The fixed core of a brushless outrunner motor, this part joins the stator and shaft bearings to a drone's arm, in air full of dust. Heights are from the mounting face: two 4 x 9 x 4 mm ball bearings have their undersides at 2 and 10 mm, the stator, with an 11 mm bore and 6.5 mm height, sits at 7 mm with windings hanging 1.3 mm below it, and everything from 15.2 mm up rotates at 30,000 rpm. Four M3 screws on a 16 mm circle enter 3 mm from below, three 1.7 mm leads side by side must reach the windings 8.4 mm from the axis, and the loads are 14.5 N of lift, 0.17 N m of torque and, in a crash, 155 N sideways at 31.3 mm; 1,200 a year.

Both bearings must share one axis at 30,000 rpm or so, which makes this a turned part with both seats bored in one chucking. I choose 7075-T6, anodised, for light weight and sound threads in a thin foot.

The seats are 8.988 mm, a 0.012 mm press on the outer rings, and an 8 mm bore between them leaves a step for each bearing to stop against. Outside, a 12.4 mm shoulder sets the stator's height, and the tube above is 10.94 mm to leave room for glue. The crash bends the tube most where it joins the foot, 3 mm up: 155 x 28.3 / 135 = about 32 MPa.

The foot is 22 mm across and 3 mm thick, equal to the screws' reach. Four milled scallops leave a lug round each thread. Cooling air passes between the lugs, and one scallop takes the three leads.

CAD program (build123d, mm):

```python
"""Motor base."""

import math
from build123d import *

M3 = 3
LEAD_IN = 0.3
MOTOR_PCD = 16  # the 16 mm M3 motor pattern
BASE_D, BASE_T, SCALLOP_D, SCALLOP_R = 22, 3, 9, 12
SHOULDER_D, TUBE_D, TUBE_TOP, TUBE_STEP_D = 12.4, 11, 14, 8
BEARING_D = 9
BEARING_W = 4
LOW_BEARING_Z = 2
HIGH_BEARING_Z = TUBE_TOP - BEARING_W
STATOR_Z = 7
GLUE_GAP = 0.06
SEAT_GRIP = 0.012


def corners(x, y):
    return [(x, y), (-x, y), (-x, -y), (x, -y)]


def polar(r, angle):
    return r * math.cos(math.radians(angle)), r * math.sin(math.radians(angle))


MOTOR_SCREWS = corners(*polar(MOTOR_PCD / 2, 45))


def turned(profile):
    """The half section (r, z) of a round piece."""
    with BuildSketch(Plane.XZ) as half:
        Polygon(*profile, align=None)
    return half.sketch


seat, step, tube_r = (BEARING_D - SEAT_GRIP) / 2, TUBE_STEP_D / 2, (TUBE_D - GLUE_GAP) / 2
with BuildPart() as base:
    revolve(turned([(seat + LEAD_IN, 0), (BASE_D / 2 - LEAD_IN, 0), (BASE_D / 2, LEAD_IN), (BASE_D / 2, BASE_T), (SHOULDER_D / 2, BASE_T), (SHOULDER_D / 2, STATOR_Z),
                    (tube_r, STATOR_Z), (tube_r, TUBE_TOP - LEAD_IN), (tube_r - LEAD_IN, TUBE_TOP),
                    (seat + LEAD_IN, TUBE_TOP), (seat, TUBE_TOP - LEAD_IN), (seat, HIGH_BEARING_Z), (step, HIGH_BEARING_Z),
                    (step, LOW_BEARING_Z + BEARING_W), (seat, LOW_BEARING_Z + BEARING_W), (seat, LEAD_IN)]), Axis.Z)
    with PolarLocations(SCALLOP_R, 4):  # air and the phase leads pass between the four lugs
        Hole(SCALLOP_D / 2)
    with Locations(*MOTOR_SCREWS):
        Hole(M3 / 2)

result = base.part
```
